This column of a home rowing machine leans 45° away from the rower and carries the strap pulley, handle rest and console. Heights are from its foot, sideways sizes from its centreline. Two M10 bolts at 50 mm, 32 mm either side, hold it to the front support; a hinge bracket is welded to the rower's face up to 70 mm. Inside, a 4.76 mm steel plate is welded in on the far wall from 3 to 73 mm; it takes the load of the heel and the bolt sleeves to the side walls. The handle rest takes two M6 screws at 447 mm, 20 mm either side. The pulley, 50 mm across and 39 wide, turns on an M8 bolt at 513 mm, 9 mm behind the rower's face, with a keeper bolt at 543. Its sensor sits inside on the far wall, on screws at 503 and 523 mm, 29 mm left; the 2.5 mm lead leaves the rower's face at 583 mm, 25 mm right. A console bracket is welded on at 612 mm. The 25 mm strap runs up inside. The pulley presses with 1,020 N toward the foot and 420 N toward the rower. We build 3,000 a year.

The strap runs inside and the brackets need flat faces, so the column is a rectangular steel tube, 100 × 40 × 2 mm and 637 mm long. The pulley load bends it with about 205 Nm at the foot bolts. With the bolt holes taken out, the tube sees about 40 MPa there, far below the 235 MPa yield.

A 55 × 46 mm window in the rower's face lets the complete pulley in from the front. Its 5.5 mm corners suit an end mill. The pulley's flanges stay 4 mm off the far wall.

The foot bolts pass 10.5 mm holes in the rower's face. The far face has 18.5 mm holes, for welded sleeves that stop the bolts from crushing the tube.

The handle rest's holes are 9.2 mm and countersunk, for M6 rivet nuts, since a 2 mm wall is too thin to tap. The tube is sawn, milled, drilled in a jig and powder coated.

CAD program (CadQuery, mm):

```python
"""Upright, drawn lying down: x runs up the column from its foot, +y is left, and the rower's face is on top (+z)."""

import cadquery as cq

SIDES = (-1, 1)
TUBE_R = 3  # corners of the rectangular tubes
CLEAR = {3: 3.4, 5: 5.5, 6: 6.6, 8: 8.5, 10: 10.5}  # bolt holes
SLEEVE_HOLE = {8: 14.5, 10: 18.5}
RIVET_NUT, RIVET_HOLE = {6: 9, 8: 11}, {6: 9.2, 8: 11.2}  # the nuts' bodies, and their holes, which the powder coat closes by 0.16
RIVET_HEAD = 1  # the flush heads are so much wider than their bodies, and lie in countersinks
LEG_Y = 32
RAIL_W = 100
RAIL_H = 40
RAIL_WALL = 2
UPRIGHT_L = 637
FACE = RAIL_H / 2
UPRIGHT_BOLTS = [(50, s * LEG_Y) for s in SIDES]
PULLEY_S, KEEPER_S, PULLEY_N, WINDOW_L, WINDOW_W, WINDOW_R = 513, 543, 11, 55, 46, 5.5
GROMMET = (583, -25)
GROMMET_D = 10
SENSOR_Y, SENSOR_SCREWS = 29, (PULLEY_S - 10, PULLEY_S + 10)
HANDLE_S = 447
HOLDER_BOLT_Y = 20


def box_section(w, h, wall, length, r=TUBE_R):
    outer = cq.Workplane("YZ").rect(w, h).extrude(length).edges("|X").fillet(r)
    inner = (
        cq.Workplane("YZ")
        .rect(w - 2 * wall, h - 2 * wall)
        .extrude(length)
        .edges("|X")
        .fillet(r - wall)
    )
    return outer.cut(inner)


top = cq.Workplane("XY", origin=(0, 0, FACE))
bottom = cq.Workplane("XY", origin=(0, 0, -FACE))
side = cq.Workplane("XZ", origin=(0, RAIL_W / 2, 0))

window = (
    cq.Workplane("XY", origin=(PULLEY_S, 0, FACE - 5))
    .rect(WINDOW_L, WINDOW_W)
    .extrude(5)
    .edges("|Z")
    .fillet(WINDOW_R)
)

result = (
    box_section(RAIL_W, RAIL_H, RAIL_WALL, UPRIGHT_L)
    .cut(window)
    .copyWorkplane(side)
    .pushPoints([(x, PULLEY_N) for x in (PULLEY_S, KEEPER_S)])
    .circle(CLEAR[8] / 2)
    .cutBlind(RAIL_W)
    .copyWorkplane(top)
    .pushPoints(UPRIGHT_BOLTS)
    .hole(CLEAR[10], 5)
    .copyWorkplane(bottom)
    .pushPoints(UPRIGHT_BOLTS)
    .circle(SLEEVE_HOLE[10] / 2)
    .cutBlind(5)
    .copyWorkplane(top)
    .pushPoints([(HANDLE_S, s * HOLDER_BOLT_Y) for s in SIDES])
    .cskHole(RIVET_HOLE[6], RIVET_NUT[6] + RIVET_HEAD, 90, depth=5)
    .copyWorkplane(top)
    .pushPoints([GROMMET])
    .hole(GROMMET_D, 5)
    .copyWorkplane(bottom)
    .pushPoints([(x, SENSOR_Y) for x in SENSOR_SCREWS])
    .circle(CLEAR[3] / 2)
    .cutBlind(5)
)
```
